The holder keeps a glass slide, 75–76 × 25–26 × 1 mm, level and against a fixed front edge while a stage carries it under an objective; users push slides in from the right and pinch them out. From the optical axis and the slide's top (x rearward, y left), it rests at z −5 on two arms at x 42–54, y ±18, with M3 threads at x 45.5 and 2.5 mm pins at x 51, over a deck rim at x 39.8–41 that also reaches z −5; the objective descends to z 2.4, and a 1.52 mm leaf spring, on 2.5 mm pins at x 20.5, y 22 and 33.5 with an M2 screw midway, presses the rear edge at y −10. Light of NA 0.4 must pass over 48 × 20 mm (x ±10, y −18 to 30), a hand may press 100 N on the front, disinfectant is used, and 150 are needed yearly.

Slide seat, fixed edge and spring pins must agree, so they are milled in one set-up from 6061, then anodised black against stray light.

The plate is 6.5 mm thick with a nest 2.5 mm deep. Its top stands 1.5 mm above the slide, 0.9 mm below the objective. The front wall is a 45° dovetail that turns the spring's push partly downward; a short lip, 1 mm thick, guides the rear edge in at the mouth. The walls stop 11.5 mm before the slide's tail, with finger pockets and a notch there.

The floor is 4 mm thick, but relieved to 1 mm round the 22.4 × 55 mm window so the light cone isn't clipped. That leaves a front bar of about 2.5 × 6.5 mm over 57 mm: 100 N gives 81 MPa, against a yield of 276. The weakest place is the bridge between this relief and the rear finger pocket, about 4 × 4 mm: all 100 N on the right end of the front, 27.5 mm ahead of it, give 258 MPa, leaving out the pocket's 1.5 mm floor. It holds, but narrowly.

A 44 mm wide tail reaches the arms. A groove 1.5 mm deep steps over the deck's rim.

The part in CadQuery (millimetres):

```python
"""Slide holder. Here z = 0 is the plate's top, 1.5 above the slide's. The slide is laid on the open right end and pushed under two lips, on one level floor, to the left end wall.
The leaf spring, here called the finger, presses it into the front dovetail; the two wedge it down on the floor with 0.5 N at least at each edge, ten times its weight."""

import math
import cadquery as cq

UP = (0, 0, 1)
DOWN = (0, 0, -1)


def grid(xs, ys):
    return [(x, y) for x in xs for y in ys]


def both(value, about=0):
    return about - value, about + value


CLEAR = {2: 2.4, 2.5: 2.9, 3: 3.4, 4: 4.5, 5: 5.5}
PRESS, SLIP = -0.02, 0.02  # reamers under and over a dowel's size
LEAD_IN = 0.3
NUT_BLOCK_L = 44
X_RAIL_X = 40
ARM_X = (2, 14)
ARM_SCREW_X = 5.5
ARM_PIN_X = 11
ARM_Y = both(18)
DECK_X = (-62, 41)
RIM_PASS_X, RIM_PASS_DEPTH = (DECK_X[1] - 3, DECK_X[1] + 1), 1.5  # the holder's tail steps over the rim
SLIDE_W, SLIDE_L, SLIDE_T, SLIDE_MOST = 25, 75, 1, 26.5  # ISO 8037
HOLDER_X = (-15, 28)
HOLDER_HALF = 41
HOLDER_T = 6.5
NEST_X, NEST_DEPTH, NOTCH_X, NOTCH_Y = (-SLIDE_W / 2, SLIDE_MOST - SLIDE_W / 2), 2.5, (-6, 8), -31
LIP_X, LIP_T, LIP_END = both(11.5), 1, (30, -19)  # a lip over each long edge leads the slide in; the rear one ends before the finger
DATUM_ANGLE = 45  # the front lip is a dovetail, which bears on the slide's upper edge and wedges it down
DATUM_FOOT = NEST_X[0] - SLIDE_T * math.tan(math.radians(DATUM_ANGLE))
MOUTH_Y, MOUTH_FLARE, MOUTH_L, MOUTH_LEAD_IN = -26, (0.8, 1.6), 6.5, 0.8  # the walls end here, so that the slide's tail stands free for a pinch
PINCH_HALF, PINCH_DEPTH, APRON_SLOPE = 12, 5, 30  # room for the fingertips beside the tail, and a ramp up to the floor
WINDOW_X, WINDOW_Y, WINDOW_R, WINDOW_RELIEF = (-10.9, 11.5), (-22, 33), 3.5, 3  # passes the cone of light over a scan of 48 x 20
FINGER_POCKET_X = 25.5
FINGER_ROOT_X = 20.5
FINGER_ROOT_Y = (19, 36.5)
FINGER_SCREWS, FINGER_PINS = [(FINGER_ROOT_X, sum(FINGER_ROOT_Y) / 2)], grid((FINGER_ROOT_X,), (FINGER_ROOT_Y[0] + 3, FINGER_ROOT_Y[1] - 3))


def level(z, way=UP):
    """A workplane on a level face that looks along way."""
    return cq.Workplane(cq.Plane(origin=(0, 0, z), xDir=(1, 0, 0), normal=way))


def block(x, y, z):
    return cq.Workplane("XY").box(x[1] - x[0], y[1] - y[0], z[1] - z[0], centered=False).translate((x[0], y[0], z[0]))


def slab(x, y, z, radius):
    """A block with round upright corners."""
    return block(x, y, z).edges("|Z").fillet(radius)


def dowel_holes(body, face, spots, d, fit, depth):
    return body.copyWorkplane(face).pushPoints(spots).cskHole(d + fit, d + fit + 2 * LEAD_IN, 90, depth)


def mouth_flare(side):
    """The foot of the nest's front (side -1) or rear wall, from as far before the mouth as it runs straight behind it."""
    wall = (DATUM_FOOT, NEST_X[1])[side > 0]
    return [(wall + 2 * side * MOUTH_FLARE[side > 0], MOUTH_Y - MOUTH_L), (wall, MOUTH_Y + MOUTH_L)]


end, floor, wide = SLIDE_L / 2, (-NEST_DEPTH, 0), (HOLDER_X[0], HOLDER_X[1] + 5)

tail = block((HOLDER_X[1], X_RAIL_X + ARM_X[1]), both(NUT_BLOCK_L / 2), (-HOLDER_T, 0))  # the tail that reaches the arms
part = block(HOLDER_X, both(HOLDER_HALF), (-HOLDER_T, 0)).union(tail)
part = (
    part.edges("|Z")
    .filter(lambda e: abs(e.Center().x - HOLDER_X[1]) < 0.1 and abs(e.Center().y) < HOLDER_HALF - 1)
    .fillet(4)
)
part = (
    part.edges("|Z")
    .filter(lambda e: abs(e.Center().y) > HOLDER_HALF - 0.1 or e.Center().x > X_RAIL_X)
    .fillet(2)
)
part = part.cut(block(wide, (-HOLDER_HALF, MOUTH_Y), floor))

# between the lips
between = (
    level(-NEST_DEPTH)
    .polyline(
        [(x + LIP_X[0] - DATUM_FOOT, y) for x, y in mouth_flare(-1)[::-1]]
        + [(LIP_X[1], MOUTH_Y - MOUTH_L), (LIP_X[1], end), (LIP_X[0], end)]
    )
    .close()
    .extrude(NEST_DEPTH)
)
part = part.cut(between)
part = part.cut(block((DATUM_FOOT, 0), (LIP_END[0], end), floor))
part = part.cut(slab((0, FINGER_POCKET_X), (LIP_END[1], end), floor, 2))

# the dovetail
dovetail = (
    level(-NEST_DEPTH)
    .polyline(mouth_flare(-1)[::-1] + [(0, MOUTH_Y - MOUTH_L), (0, end), (DATUM_FOOT, end)])
    .close()
    .extrude(NEST_DEPTH, taper=DATUM_ANGLE)
)
part = part.cut(dovetail)

# the slot under the rear lip
slot = (
    level(-NEST_DEPTH)
    .polyline([(0, MOUTH_Y - MOUTH_L)] + mouth_flare(1) + [(NEST_X[1], end), (0, end)])
    .close()
    .extrude(NEST_DEPTH - LIP_T)
)
part = part.cut(slot)

# lead-ins under the lips and up to the floor
lead_ins = (
    cq.Workplane("YZ", origin=(wide[0], 0, 0))
    .polyline([(MOUTH_Y, -LIP_T), (MOUTH_Y + MOUTH_LEAD_IN, -LIP_T), (MOUTH_Y, MOUTH_LEAD_IN - LIP_T)])
    .close()
    .polyline([
        (-end, -NEST_DEPTH),
        (-HOLDER_HALF, -NEST_DEPTH),
        (-HOLDER_HALF, -NEST_DEPTH - (HOLDER_HALF - end) * math.tan(math.radians(APRON_SLOPE))),
    ])
    .close()
    .extrude(wide[1] - wide[0])
)
part = part.cut(lead_ins)

for x in ((wide[0] - 5, -PINCH_HALF), (PINCH_HALF, wide[1])):
    part = part.cut(slab(x, (-HOLDER_HALF - 5, MOUTH_Y), (-PINCH_DEPTH, 0), 1.5))
part = part.cut(slab((DATUM_FOOT, DATUM_FOOT + 4), (LIP_END[0], end + 1.8), floor, 1.8))  # clears the slide's corner
part = part.cut(slab(WINDOW_X, WINDOW_Y, (-HOLDER_T, 0), WINDOW_R))
part = part.cut(slab(NEST_X, (WINDOW_Y[0] - 1, WINDOW_Y[1] + 1), (-HOLDER_T, WINDOW_RELIEF - HOLDER_T), WINDOW_R))
part = part.cut(slab(NOTCH_X, (-HOLDER_HALF - 10, NOTCH_Y), (-HOLDER_T, 0), 5))
part = part.cut(block(RIM_PASS_X, both(HOLDER_HALF), (-HOLDER_T, RIM_PASS_DEPTH - HOLDER_T)))

part = part.copyWorkplane(level(0)).pushPoints(FINGER_SCREWS).hole(2, HOLDER_T)
part = dowel_holes(part, level(-NEST_DEPTH), FINGER_PINS, 2.5, PRESS, HOLDER_T - NEST_DEPTH)
part = part.copyWorkplane(level(0)).pushPoints(grid((X_RAIL_X + ARM_SCREW_X,), ARM_Y)).hole(CLEAR[3], HOLDER_T)
part = dowel_holes(part, level(-HOLDER_T, DOWN), grid((X_RAIL_X + ARM_PIN_X,), ARM_Y), 2.5, SLIP, 4.5)

result = part
```
